Suction holds a screw at the end of a sliding tip; the nozzle guides that tip round the driver's bit and brings it the vacuum. Datum: the bit's axis, at the underside of the arm that holds the nozzle.
- Arm: 15 mm H7 bore, 14 mm deep from below, then 12.5 mm to its top at 16 mm. An M4 set screw presses from the front at 11 mm.
- A cap with M12 x 0.75 thread, 4.3 mm deep, sits on the arm's top.
- Tip: stainless, 7.97 mm shank, 9.3 mm head. The head rests 3 mm below the datum and rises 12 mm against a 9 mm spring. The tip's mouth is 52 mm below the datum and must stay within 0.1 mm of the axis.
- The tip's 2.5 mm cross hole starts 19.5 mm below the datum and needs suction at every lift.
- Hose elbow, M5, on the left, 14 mm below.
- A collision pushes the tip up with 470 N.
- 300 a year.

Everything but the hose port is round about one axis. The nozzle is turned from C360 brass, which cuts cleanly and runs well against a stainless tip. It is nickel plated with its bore and port plugged, so that the guide stays bare brass and keeps its size.

Stem, seat and guide bore are turned in one set-up, so that the tip points where the arm's bore does. The guide is 8 mm in diameter and 21 mm long. Its 0.03 mm of play lets the mouth, 28 mm below, stray about 0.055 mm.

A gallery, 10 mm across and 13 mm long, widens the middle of the guide. The tip's cross hole stays open to it over the whole lift. The M5 port enters it from a milled flat.

Above the guide the bore is 9.5 mm, and the step carries the tip's head. The wall at the set screw is 2.7 mm.

An 18 mm neck bears on the arm's underside and takes collisions. The force reaches it through the threaded stem: 470 N over 25 mm² is about 19 MPa.

The part in FreeCAD (millimetres):

```python
"""Nozzle. The brass guide of the sliding tip; the cap draws it tight in the arm.

The origin is on the bit's axis at the nozzle's lower end, 24 below the arm's underside; z points up. ARM_Z and NOZZLE_Z are heights from the bench.
"""

import FreeCAD as App
import Part
from FreeCAD import Vector

LEAD_IN = 0.4
ARM_Z = (252, 268)
NOZZLE_Z, NOZZLE_D, NOZZLE_H, STEM, NOZZLE_PORT = 228, 22, 14, 12, 10
TIP_D = 8


def revolved(*profile):
    """A solid about z through (diameter, z) points."""
    points = [Vector(-d / 2, 0, z) for d, z in profile]
    face = Part.Face(Part.makePolygon(points + points[:1]))
    return face.revolve(Vector(0, 0, 0), Vector(0, 0, 1), 360)


def bore(d, z):
    """A cylinder about z between two heights."""
    return Part.makeCylinder(d / 2, z[1] - z[0], Vector(0, 0, z[0]))


STEM_SEAT = (15, 13.5)
STUD_L = 3.5
NECK_D, NECK_END, STEM_END, NOZZLE_FLAT = 18, ARM_Z[0] - NOZZLE_Z, ARM_Z[1] - NOZZLE_Z, NOZZLE_D / 2 - 1
GUIDE_L, SPRING_BORE, GALLERY_D, GALLERY = 21, 9.5, 10, (4, 17)  # the gallery keeps the tip's cross hole open to the port at every lift
SEAT_D, SEAT_END = STEM_SEAT[0] - 0.02, NECK_END + STEM_SEAT[1]
NOZZLE = [(0, 1), (NOZZLE_D, 1), (NOZZLE_D, NOZZLE_H - 0.5), (NOZZLE_D - 1, NOZZLE_H), (NECK_D, NOZZLE_H), (NECK_D, NECK_END), (SEAT_D, NECK_END),
          (SEAT_D, SEAT_END - LEAD_IN), (SEAT_D - 2 * LEAD_IN, SEAT_END), (STEM - 0.02, SEAT_END), (STEM - 0.02, STEM_END + STUD_L - 0.4), (STEM - 0.8, STEM_END + STUD_L),
          (0, STEM_END + STUD_L)]

part = Part.makeCone(NOZZLE_D / 2 - 1, NOZZLE_D / 2, 1).fuse(revolved(*NOZZLE))
part = part.cut(bore(TIP_D, (0, GUIDE_L)))
part = part.cut(bore(SPRING_BORE, (GUIDE_L, STEM_END + STUD_L)))
part = part.cut(bore(GALLERY_D, GALLERY))
part = part.cut(Part.makeBox(NOZZLE_D - NOZZLE_FLAT, NOZZLE_D, NOZZLE_H, Vector(-NOZZLE_D, -NOZZLE_D / 2, 0)))
part = part.cut(Part.makeCylinder(5 / 2, NOZZLE_FLAT, Vector(-NOZZLE_FLAT, 0, NOZZLE_PORT), Vector(1, 0, 0)))

result = part
Part.show(result)
```
